A cotton candy cart parks on two feet, and this leg carries one of them. Heights are from the ground.

The cabinet's socket, 27 mm square inside, runs from 422 to 459. An M6 bolt crosses it at 434, running across the cart. A second M6 bolt, parallel to it at 196, holds a cross rail against the leg's inner face. Both bolts run in 10 mm spacers that pass the outer wall and bear on the inner wall from inside. A 25 mm square rail, running lengthwise, is welded on at 224. A bought plug closes the lower end and puts 4 mm of plastic under it.

On uneven ground one foot may take 230 N, and 115 N sideways when it is dragged. Expect rain and syrup. We build 4,000 carts a year with two of these on each.

Dragging is the worst case. Lengthwise, the leg stands free below the welded rail: 115 N × 211 mm = 24 N m. In 25 × 25 × 1.5 mm S235 tube that gives about 24 MPa. Crosswise it bends at the cross rail's bolt holes, which leave less section: 115 × 196 / 670 = 34 MPa. The 230 N straight down is only 1.7 MPa over 136 mm² of section. A lighter tube would bear it, but this size fits the socket and meets the rail flush.

The tube is cut to 455 mm, from the plug to the top of the socket. It has two pairs of cross holes, 192 and 430 mm from its lower end. In each pair the inner wall has 6.6 mm for the bolt and the outer wall 10.5 mm for the spacer. The bolts therefore clamp one wall and do not crush the tube.

Sawing and a drilling jig are all it needs before welding and powder coating.

The model, in CadQuery:

```python
"""Long leg. z = 0 is the tube's lower end, 4 mm above the ground; -y is the leg's outer side."""

import cadquery as cq

T = 1  # the cabinet's sheet
FLOOR_Z = 461
CLEAR = {3: 3.4, 4: 4.5, 5: 5.5, 6: 6.6}  # clearance holes
TUBE, TUBE_WALL, TUBE_R = 25, 1.5, 2.5
SOCKET_BOLT_Z = 434
LEG_TOP = FLOOR_Z - 2 * T
PLUG_HEAD = 4
CROSS_RAIL_Z = 196
SPACER_HOLE = 10.5


def holes(plane, d, points, depth):
    """Round cutters that reach depth to each side of the plane."""
    return plane.pushPoints(points).circle(d / 2).extrude(depth, both=True)


def square_tube(length, size=TUBE, wall=TUBE_WALL, bolts=(), bores=(CLEAR[6], SPACER_HOLE)):
    """Along z from 0, with cross holes at these heights; a bolt's spacer passes the wall on -y and bears on the other."""
    inner = size - 2 * wall
    bore = cq.Workplane("XY").rect(inner, inner).extrude(length).edges("|Z").fillet(TUBE_R - wall)
    tube = cq.Workplane("XY").rect(size, size).extrude(length).edges("|Z").fillet(TUBE_R).cut(bore)
    points = [(0, z) for z in bolts]
    return (
        tube
        .cut(holes(cq.Workplane("XZ"), bores[0], points, size))
        .cut(holes(cq.Workplane("XZ").workplane(offset=size / 2), bores[1], points, wall + 1))
    )


LONG_LEG = dict(length=LEG_TOP - PLUG_HEAD, bolts=[SOCKET_BOLT_Z - PLUG_HEAD, CROSS_RAIL_Z - PLUG_HEAD])

result = square_tube(**LONG_LEG)
```
